- Job: something to tie the control wires to, behind the sloping button desk of an electrical cabinet.
- Neighbours: two steel side walls, 2 mm thick and 451 mm apart inside.
- Position: its axis lies 88 mm behind the desk's face. The buttons' contact blocks reach back 50 mm, and the bundle of wires runs between them and this part.
- Ties: up to four, within 150 mm of the middle, with ordinary nylon cable ties.
- Load: a 50 N tug at mid-length while wires are dressed.
- Dry and indoors; no sharp edges where wires touch.
- 720 a year.

Wires need a round, smooth support, and the ties must close round it at any point. A plain rod does both without holes or notches.

Its length is the 451 mm between the walls, where each end is welded. With fixed ends, 50 N at the middle gives 50 × 451/8 = 2,800 N mm. In a 6 mm rod that is 133 MPa, with less than 2 mm of sag. The thin walls give a little, so the real figures lie higher; with the ends quite free the stress would be 266 MPa. A hard tug may leave a slight bend, which does the wires no harm.

Mild steel welds readily to the thin walls. The rod is sawn from bar and painted with the cabinet, and needs no machining.

The model, in CadQuery:

```python
"""Tie bar."""

import cadquery as cq

CABINET_W = 455
CABINET_T = 2
TIE_BAR_D = 6

result = cq.Workplane("YZ").circle(TIE_BAR_D / 2).extrude((CABINET_W - 2 * CABINET_T) / 2, both=True)
```
